- Carries a projector head on a ground spike and lets it tilt and turn.
- Datum: the spike's flat top, 44 mm across, z = 0. One M5 screw on its axis clamps this part there.
- The head has two flat round pads, 12 mm across and 63.6 mm apart, centred on a tilt axis at z = 66. An M5 screw clamps each.
- From 21 mm in front of the tilt axis the head is wider than its pads: 34.7 mm in radius. It must still tilt from 20° below level to straight up.
- Loads: 200 N down at the tilt axis; 100 N from any side, there or on the head's rim, which stands 115 mm above the axis when it points up.
- Outdoors for weeks in rain and frost.
- 100,000 a year, low cost.

One strip of S355 steel, bent to a U, does the whole job. A progressive die blanks, pierces and bends it, and a black coating keeps off rust.

The sideways push at the rim of an upright head sets the thickness. Half of its moment, 100 N × 179 mm / 2, falls on the section through the base hole. At 18 × 4 mm, less a 5.5 mm hole, that gives about 270 MPa against a yield of 355. A 15 × 2.66 mm strip would bear the same push at the tilt axis, at about 290 MPa, but at the rim it would yield near 44 N. Downward load is mild: about 26 MPa at the edge of the spike's top.

The width is a compromise with tilt. At 18 mm the head's shoulder meets the arms more than 35° below level, well past the 20° asked, and the contact serves as the end stop. The inner bend radius is 4 mm, one thickness, so the strip must be a cold-forming grade such as S355MC, or the bend may crack.

The model, in OpenSCAD:

```openscad
// Yoke.

$fn = 96;

YOKE_T = 4;
YOKE_W = 18;
YOKE_HALF = 31.8;
YOKE_END_R = 9;
YOKE_BEND_R = 4;
YOKE_HOLE = 5.5;
PIVOT_H = 66;

eps = 0.01;

module rounded(r) {
    offset(r = r) offset(delta = -r) children();
}

module inside() {
    rounded(YOKE_BEND_R)
        translate([-YOKE_HALF, YOKE_T])
            square([2 * YOKE_HALF, 2 * PIVOT_H]);
}

// the bent strip, trimmed to its width by the ends
module strip() {
    rotate([90, 0, 90])
        linear_extrude(YOKE_W + 2 * eps, center = true)
            difference() {
                rounded(YOKE_BEND_R + YOKE_T)
                    translate([-YOKE_HALF - YOKE_T, 0])
                        square([2 * (YOKE_HALF + YOKE_T), 2 * PIVOT_H]);
                inside();
            }
}

// rounded ends and pivot holes
module ends() {
    rotate([90, 0, 0])
        linear_extrude(4 * YOKE_HALF, center = true)
            difference() {
                union() {
                    translate([-YOKE_END_R, -eps])
                        square([2 * YOKE_END_R, PIVOT_H + eps]);
                    translate([0, PIVOT_H]) circle(r = YOKE_END_R);
                }
                translate([0, PIVOT_H]) circle(d = YOKE_HOLE);
            }
}

difference() {
    intersection() {
        strip();
        ends();
    }
    translate([0, 0, -eps])
        cylinder(d = YOKE_HOLE, h = YOKE_T + 2 * eps);
}
```
